- Job: clamp the inner ends of two quadcopter arms against a post, and stop them pulling outward in a crash.
- Datum: frame centre; y outward through the post, x across. Everything is centred on one mid height.
- Arms: 3 mm laminate on edge, one each side. Their outer faces start at x = ±4.4 and follow y = 39.7 + 0.488 x, which is 26° from the x axis.
- Each arm has a slot 9 mm high and 4.3 mm long, starting at x = 6.6 on that face.
- Post: a notch 6.2 mm high, with its floor at y = 42.4 and an M3 thread along y in the middle. The post is 5.2 mm wide at that floor, and its two wings back the arms' inner faces.
- At the tail, a soft cover begins at y = 47.4 beyond x = ±3.4.
- Load: an M3 screw tightened to 1 N m.
- 6,000 a year. Outdoor use, dust and damp grass.

One screw has to press two sloping arms at once, so the key is a small bridge. Two pads at 26° lie on the arms, and the screw pulls between them. The middle stays 0.4 mm off the notch floor, so the force goes into the arms and not the post.

At 1 N m the screw pulls about 1 / (0.2 x 0.003) = 1,670 N. Half of that on a 2.7 mm lever, over the 8.2 mm³ left beside the hole, is about 275 MPa. That is too much for 6061-T6, so the key is milled from 7075-T6, 4.2 mm thick at the screw.

Beyond each pad a claw reaches 2 mm into the arm's slot, with 0.1 mm of play, and catches the arm if it is pulled outward. A 1.2 mm hole relieves the inner corner, where the claw would otherwise start to crack and the cutter would leave a radius. The 6 mm height fits the notch.

The part in CadQuery (millimetres):

```python
"""Root key. Its screw is tightened to 1 N m, which bends it with 275 MPa. z = 0 is its underside, 3 mm below the mid height."""

from math import cos, radians, sin, sqrt, tan
import cadquery as cq

WHEELBASE = 210
HALF_SPAN = WHEELBASE / 2 / sqrt(2)
PLATE_T = 3
M3_CLEAR = 3.2
ARM_SPLAY = 19
ARM_SWEEP = 45 - ARM_SPLAY
SNUG = 0.1
ARM_SLOT = (70.2, 74.5, 4, 13)
KEY_H, KEY_FACE, KEY_FACE_W, KEY_W = 6, 47, 11, 17
KEY_T = 4.2
KEY_PAD = 4.2
KEY_CLAW = 2
KEY_RELIEF_D = 1.2
EDGE_R = 0.4


def prism(corners, height):
    """An upright prism through corners (x, y) or (x, y, fillet radius)."""
    body = cq.Workplane("XY").polyline([c[:2] for c in corners]).close().extrude(height)
    for corner in corners:
        if len(corner) > 2:
            middle = (corner[0], corner[1], height / 2)
            body = body.edges(cq.selectors.NearestToPointSelector(middle)).fillet(corner[2])
    return body


def both_x(half):
    return [*half, *((-c[0], *c[1:]) for c in reversed(half) if c[0])]


def root_face(across, out):
    """How far from the frame's centre an arm's face lies, at that distance beside a root; out: 1 outer, -1 inner face."""
    a = radians(ARM_SWEEP)
    return HALF_SPAN - (HALF_SPAN - across) * tan(a) + out * PLATE_T / 2 / cos(a)


def key_hook():
    """The corner between a pad and its claw."""
    a = radians(ARM_SWEEP)
    x = HALF_SPAN - (ARM_SLOT[1] - SNUG) * cos(a) - PLATE_T / 2 * sin(a)
    return x, root_face(x, 1)


def key_section():
    """Two pads press the arms onto the post's wings, and two claws hook their slots."""
    a, (x, y) = radians(ARM_SWEEP), key_hook()
    tip = (x + KEY_CLAW * sin(a), y - KEY_CLAW * cos(a))
    return both_x([(KEY_PAD - 0.9, KEY_FACE - KEY_T, 1), (KEY_PAD, root_face(KEY_PAD, 1)), (x, y), (*tip, 0.3), (KEY_W / 2, tip[1] + 0.4, 0.3),
                   (KEY_W / 2, KEY_FACE - 3, 1), (KEY_FACE_W / 2, KEY_FACE, EDGE_R)])


x, y = key_hook()
reliefs = cq.Workplane("XY").pushPoints([(x, y), (-x, y)]).circle(KEY_RELIEF_D / 2).extrude(KEY_H)
screw_hole = cq.Workplane("XZ", origin=(0, KEY_FACE, KEY_H / 2)).circle(M3_CLEAR / 2).extrude(5, both=True)
key = prism(key_section(), KEY_H).cut(reliefs).cut(screw_hole)

result = key
```
